An absolute encoder reads an AGV wheel's steering angle from a fixed toothed ring, and it needs a gear on its shaft. The ring has 104 teeth of module 2 and its axis is 124 mm from the encoder's; measured up from the mounting plate, its teeth run from 6 to 34 mm, the 6 mm shaft with its 0.5 mm flat ends at 11.5 mm, and three 5.6 mm screw heads on a 30 mm circle stand 2.4 mm high. The gear turns at up to 112 rpm against nothing but the encoder's own friction, in warehouse dust, and we need 500 a year.

At 124 mm and module 2 the two gears share 2 × 124/2 = 124 teeth, so this one has 20. There is hardly any load, so C45 turned, hobbed and blackened will do without hardening.

The teeth are only 8 mm wide and sit 9 to 17 mm above the plate, wholly within the ring's. A 14 mm hub, 8 mm long, carries them above the three screw heads and fits between those heads.

The bore is blind, reamed to 6.02 mm and 11.5 mm deep. With the hub 1 mm above the plate, the shaft enters 10.5 mm and doesn't touch the end. An M3 set screw through the hub, 4 mm from its end, bears on the shaft's flat. The teeth are thinned by 0.08 mm for backlash.

CAD program (FreeCAD, mm):

```python
"""Encoder pinion. z = 0 is the hub's lower end, 1 mm above the mounting plate."""

import FreeCAD as App
import Part
from FreeCAD import Vector
from math import atan2, cos, degrees, hypot, pi, radians, sin, sqrt, tan

EDGE = 0.5  # chamfer of turned edges
DRILL_POINT = 140
PRESSURE_ANGLE = 20
ENCODER_GEAR = (2, 20, 0, 0.08)
ENCODER_SHAFT = 6
ENCODER_GEAR_H = 16
ENCODER_GEAR_HUB = 8
ENCODER_GEAR_HUB_D = 14
ENCODER_GEAR_EDGE = 0.8  # chamfer of the teeth
ENCODER_GEAR_BORE = 11.5
SET_SCREW_Z = 4


def polar(r, angle):
    return Vector(r * cos(radians(angle)), r * sin(radians(angle)), 0)


def turned(points):
    """A turned piece, from the (radius, z) points of its half section."""
    corners = [Vector(r, 0, z) for r, z in points]
    section = Part.Face(Part.makePolygon(corners + corners[:1]))
    return section.revolve(Vector(0, 0, 0), Vector(0, 0, 1), 360)


def drilled(d, depth):
    """A blind hole up from z = 0, with the drill's point."""
    point = d / 2 / tan(radians(DRILL_POINT / 2))
    return turned([(0, 0), (d / 2, 0), (d / 2, depth), (0, depth + point)])


def flank(gear, low, high, count=6):
    """(radius, half the tooth's angle) up an involute flank."""
    module, teeth, shift, backlash = gear
    alpha, pitch_r = radians(PRESSURE_ANGLE), module * teeth / 2
    base_r = pitch_r * cos(alpha)
    at_base = (module * (pi / 2 + 2 * shift * tan(alpha)) - backlash) / (2 * pitch_r) + tan(alpha) - alpha
    first, last = (sqrt(max(r / base_r, 1) ** 2 - 1) for r in (low, high))
    rolls = [sqrt(first ** 2 + (last ** 2 - first ** 2) * k / (count - 1)) for k in range(count)]
    return [(base_r * hypot(1, t), degrees(at_base - t + atan2(t, 1))) for t in rolls]


def gear_radii(gear):
    """Root and tip radius."""
    module, teeth, shift, backlash = gear
    return module * (teeth / 2 + shift - 1.25), module * (teeth / 2 + shift + 1)


def spline(points):
    curve = Part.BSplineCurve()
    curve.interpolate(points)
    return curve


def toothed(gear):
    """Outline of an involute gear, one tooth on +X."""
    teeth, (root, tip) = gear[1], gear_radii(gear)
    side = flank(gear, root, tip)
    foot, step = side[0][1], 360 / teeth
    curves = []
    for k in range(teeth):
        at = 360 * k / teeth
        right = [polar(r, at - a) for r, a in side]
        left = [polar(r, at + a) for r, a in side]
        curves += [
            Part.LineSegment(polar(root, at - foot), right[0]),
            spline(right),
            Part.Arc(right[-1], polar(tip, at), left[-1]),
            spline(left),
            Part.LineSegment(left[0], polar(root, at + foot)),
            Part.Arc(polar(root, at + foot), polar(root, at + step / 2), polar(root, at + step - foot)),
        ]
    return Part.Face(Part.Wire([curve.toShape() for curve in curves]))


# The chamfers' cones run on past the teeth and meet halfway up the gear
hub_r = ENCODER_GEAR_HUB_D / 2
edge_r = gear_radii(ENCODER_GEAR)[1] - ENCODER_GEAR_EDGE
half = (ENCODER_GEAR_H - ENCODER_GEAR_HUB) / 2
blank = turned([
    (0, 0),
    (hub_r - EDGE, 0),
    (hub_r, EDGE),
    (hub_r, ENCODER_GEAR_HUB),
    (edge_r, ENCODER_GEAR_HUB),
    (edge_r + half, ENCODER_GEAR_HUB + half),
    (edge_r, ENCODER_GEAR_H),
    (0, ENCODER_GEAR_H),
])
# Seam between two teeth, away from the set screw
blank = blank.rotated(Vector(0, 0, 0), Vector(0, 0, 1), 180 + 180 / ENCODER_GEAR[1])

pinion = blank.common(toothed(ENCODER_GEAR).extrude(Vector(0, 0, ENCODER_GEAR_H)))
pinion = pinion.cut(drilled(ENCODER_SHAFT + 0.02, ENCODER_GEAR_BORE))
pinion = pinion.cut(Part.makeCylinder(3 / 2, ENCODER_GEAR_HUB, Vector(0, 0, SET_SCREW_Z), Vector(1, 0, 0)))

result = pinion
Part.show(result)
```
